- Cools a 12 W processor in a fan-blown router; the chip must stay under 100 °C.
- Datum: the chip's centre, on the board's top; y along the air flow, z up; mm.
- Chip: top at z = 2.4. On it lies a 19 x 19 x 0.5 pad of 3 W/mK.
- Four sprung pins, 3 thick, go into board holes at x = ±40, y = ±20. Each presses down with about 5 N through a 4.8 spring.
- Air walls stand at x = ±37 near the middle, with their lower edges at z = 7.4. Under them there is room to x = ±45.
- Room along the air: y = ±28.5. Lid at z = 34.4.
- Air reaches it at up to 65 °C, about 2 m/s.
- 20,000 a year.

From 65 °C air to a 100 °C chip there are 35 K. The pad takes 12 x 0.0005 / (3 x 0.000361) = 5.5 K, so the fins may use most of the rest.

An extrusion in aluminium 6063 suits straight fins along the air, and needs only sawing, drilling and anodising. Fifteen fins at 5 mm pitch fill the width between the air walls. At 24 mm high and 56 mm long they give 40,300 mm². With an assumed 20 W/m²K that is a 15 K rise, and the chip comes to about 86 °C before spreading losses.

The fins taper from 1.6 to 1.0 mm for the extrusion die. The 3.5 mm base spreads the heat from the small pad. It runs out as a flat ear at each side, under the air walls, and the pins pass through 3.2 mm holes there, clear of the fins.

CAD program (CadQuery, mm):

```python
"""Processor sink. Its z = 0 is the underside of the base, 2.9 mm above the board's top."""

import cadquery as cq

SINK_BASE = 3.5
FIN_PITCH = 5
FIN_ROOT = 1.6
FIN_TIP = 1.0
CPU_FINS = 15
CPU_SINK_L = 56
CPU_FIN_H = 24
SINK_EAR = 9
PIN_HOLE = 3.2
CPU_PINS = [(i * ((CPU_FINS - 1) * FIN_PITCH / 2 + 5), j * 20) for i in (-1, 1) for j in (-1, 1)]


def sink_section(fins, height):
    """Tapered fins on a base with a flat ear at each side"""
    half = (fins - 1) * FIN_PITCH / 2
    points = [(-half - SINK_EAR, SINK_BASE), (-half - SINK_EAR, 0), (half + SINK_EAR, 0), (half + SINK_EAR, SINK_BASE)]
    for x in (half - i * FIN_PITCH for i in range(fins)):
        points += [(x + FIN_ROOT / 2, SINK_BASE), (x + FIN_TIP / 2, SINK_BASE + height), (x - FIN_TIP / 2, SINK_BASE + height), (x - FIN_ROOT / 2, SINK_BASE)]
    return cq.Sketch().polygon(points + points[:1]).vertices().fillet(0.4)


fins = CPU_FINS
height = CPU_FIN_H
length = CPU_SINK_L
pins = CPU_PINS

sink = (
    cq.Workplane("XZ")
    .placeSketch(sink_section(fins, height))
    .extrude(length / 2, both=True)
    .copyWorkplane(cq.Workplane("XY", origin=(0, 0, SINK_BASE)))
    .pushPoints(pins)
    .hole(PIN_HOLE)
)

result = sink
```
